- Leads tea from the side of a round table teapot to the cup, in a stream that breaks off cleanly.
- Datum: the pot's axis and the table. The pot's outside has a 50 mm radius up to 66 mm high, then curves inward on a 75 mm arc.
- The tea arrives through a group of strainer holes in the wall, 23 mm wide and 26 mm high, centred 47 mm up, with 239 mm² open. They must not be what limits the flow.
- The pot's rim is at 104 mm. An overfilled pot must run over here first, yet filling to 84 mm must be possible.
- The tip may reach 95 mm from the axis.
- Unpressurised boiling water, food contact, hot washing; the joint to the pot must not leak.
- Quantity: 100,000 a year.

Tea must leave below the rim and above the filling line, so the outlet is cut level at 99 mm. It is 13.5 mm long and about 10 mm wide, roughly 100 mm², well under the strainer's area. The far end is drawn to a point in 0.6 mm sheet, to give the stream a thin edge to break from.

The spout is one fan-shaped blank of stainless 304, bent to a U and closed round a punch. It tapers from root to outlet, so the punch draws out. The edges meet on top, where the seam is welded and dressed; the belly and lip that carry the stream have none.

At the root the sheet flares into an oval flange, 61 mm high and about 41 mm wide, that clears the strainer holes all round. Its outer 2 mm follow the pot's curved wall as a land for resistance welds 1 mm across, which must seal the joint. On their line of about 160 mm, 100 welds would sit 1.6 mm apart, centre to centre, with some 0.6 mm unwelded between neighbours. So there are 270, 160 / 270 = 0.59 mm apart: each overlaps the next by some 0.4 mm, all round, and their marks run together into one shallow track.

CAD program (CadQuery, mm):

```python
"""Spout. As welded: the seam is shut and dressed flush."""

from math import cos, radians, sin, sqrt
import cadquery as cq

WALL = 0.6
BODY_R = 50
SHOULDER_Z = 66
SHOULDER_R = 75
OUTLET_Z, SPOUT_LEAN = 99, 31
OUTLET = [(-84.5, 0), (-84.5, 2), (-80, 5), (-75, 5.5), (-71, 6), (-71, 4), (-71, 0)]
ROOT = [(0, 20), (8.5, 20), (16.5, 35), (17, 52), (16, 62), (18.5, 69), (13, 71.5), (0, 71.5)]
FLANGE = [(0, 15), (11, 15), (22, 32), (22.5, 52), (20, 65), (21.5, 72.5), (16, 76), (0, 76)]
FLANGE_FLAT = 2  # the weld land
TRACK_W, TRACK_DEPTH, TRACK_INSET = 1, 0.1, 1.3  # the marks of 270 overlapping welds, at most 0.6 apart, all round the land
SPOUT_RIBS = 32
SPOUT_TRIM = 4  # stock past the outlet


def bezier(points, z=0):
    return cq.Edge.makeBezier([cq.Vector(x, y, z) for x, y in points])


def on_wall(point):
    """Where (y, z) lies on the body's outside, on the spout's side."""
    radius = BODY_R - SHOULDER_R + sqrt(SHOULDER_R**2 - max(point.y - SHOULDER_Z, 0) ** 2)
    return cq.Vector(-sqrt(radius**2 - point.x**2), point.x, point.y)


def spout_rib(u):
    """The sheet's section from flange to outlet; u goes round from the belly (0) to the seam (1)."""
    outlet, root, flange = bezier(OUTLET, OUTLET_Z), bezier(ROOT), bezier(FLANGE)
    rim, base, end = flange.positionAt(u), root.positionAt(u), outlet.positionAt(u)
    edge, foot = on_wall(rim), on_wall(base)
    heel = on_wall(rim + (base - rim).normalized() * FLANGE_FLAT)
    around = on_wall(base + root.tangentAt(u)) - on_wall(base - root.tangentAt(u))
    inward, leg = (heel - edge).normalized(), (foot - heel).Length
    corner = heel + inward * leg
    up = (end - corner).normalized()
    flare = cq.Edge.makeTangentArc(heel, inward, corner + up * leg)
    inside = [edge, heel, flare.positionAt(0.5), flare.positionAt(1), end + up * SPOUT_TRIM]
    normals = [flare.tangentAt(v).cross(around) for v in (0, 0, 0.5, 1)] + [up.cross(outlet.tangentAt(u))]
    outside = [p + n.normalized() * WALL for p, n in zip(inside, normals)]
    # The flange is trimmed across the spout's axis at the belly and along it on top
    angle = radians(SPOUT_LEAN - 90 * min(2 * u * u, 1))
    cut = cq.Vector(cos(angle), 0, sin(angle))
    outside[0] = inside[0] + cut * (WALL / cut.dot(normals[0].normalized()))
    # The weld track, sunk into the land
    out, floor = normals[0].normalized(), WALL - TRACK_DEPTH
    near, far = [edge + inward * (TRACK_INSET + side * TRACK_W / 2) for side in (-1, 1)]
    land = [outside[1], far + out * WALL, far + out * floor, near + out * floor, near + out * WALL, outside[0]]
    return cq.Wire.assembleEdges(
        [
            *[cq.Edge.makeLine(start, stop) for start, stop in zip(land, land[1:])],
            cq.Edge.makeLine(outside[0], inside[0]),
            cq.Edge.makeLine(inside[0], inside[1]),
            cq.Edge.makeSpline(inside[1:4], tangents=[inward, up]),
            cq.Edge.makeLine(inside[3], inside[4]),
            cq.Edge.makeLine(inside[4], outside[4]),
            cq.Edge.makeLine(outside[4], outside[3]),
            cq.Edge.makeSpline(outside[3:0:-1], tangents=[up * -1, inward * -1]),
        ]
    )


def spout_pressing():
    """The back half, before its outlet is trimmed."""
    return cq.Solid.makeLoft([spout_rib(sin(radians(90 * i / SPOUT_RIBS)) ** 2) for i in range(SPOUT_RIBS + 1)])


past_outlet = (
    cq.Workplane("XY", origin=(0, 0, OUTLET_Z))
    .rect(4 * BODY_R, 4 * BODY_R)
    .extrude(5 * SPOUT_TRIM)
)

result = (
    cq.Workplane(obj=spout_pressing())
    .cut(past_outlet)
    .mirror("XZ", union=True)
)
```
